Inside a drone's battery case, two flat lithium cells lie in a stack, bonded to the floor. Something must keep them from lifting when the craft lands hard or tips over, and still let them swell with age.

Measure from the rear edge of the upper cell's top face, on the centre line.

- The cell's top is flat over a width of 39 mm. A temperature sensor lies on it from 13 mm ahead of the rear edge.
- The lid is flat here, 3.3 mm above new cells. Old cells rise by up to 2.7 mm.
- The cells weigh 94 g; a hard landing at 49 m/s² makes that 4.6 N.

The pack sees 0 to 40 °C outdoors and warms up in use. One per battery, 60,000 a year.

A gap that shrinks from 3.3 to 0.6 mm calls for something that can be squeezed almost flat without pressing hard on a pouch cell. Soft foam does this; a moulded rib or a rubber block would not.

The pad is 4 mm thick, so the lid already squeezes it by 0.7 mm on new cells and they can't rattle. It measures 36 × 10 mm and lies across the rear of the cell, 1 mm clear of the sensor. The landing load spreads over 360 mm², about 13 kPa.

It is cut from foam tape with a steel-rule die. The adhesive side holds it on the cell while the lid goes on. The corners have a 2 mm radius.

CAD program (CadQuery, mm):

```python
"""Cell pad. Holds the cells down, and gives as they swell.

The upper cell's top face is z = 0, its rear edge y = -33 and its centre line x = 0; y points ahead.
"""

import cadquery as cq

BOARD_R = 2
CELL_PAD = (-18, 18, -31, -21)
CELL_PAD_T = 4

x0, x1, y0, y1 = CELL_PAD
result = (
    cq.Workplane("XY")
    .center((x0 + x1) / 2, (y0 + y1) / 2)
    .rect(x1 - x0, y1 - y0)
    .extrude(CELL_PAD_T)
    .edges("|Z")
    .fillet(BOARD_R)
)
```
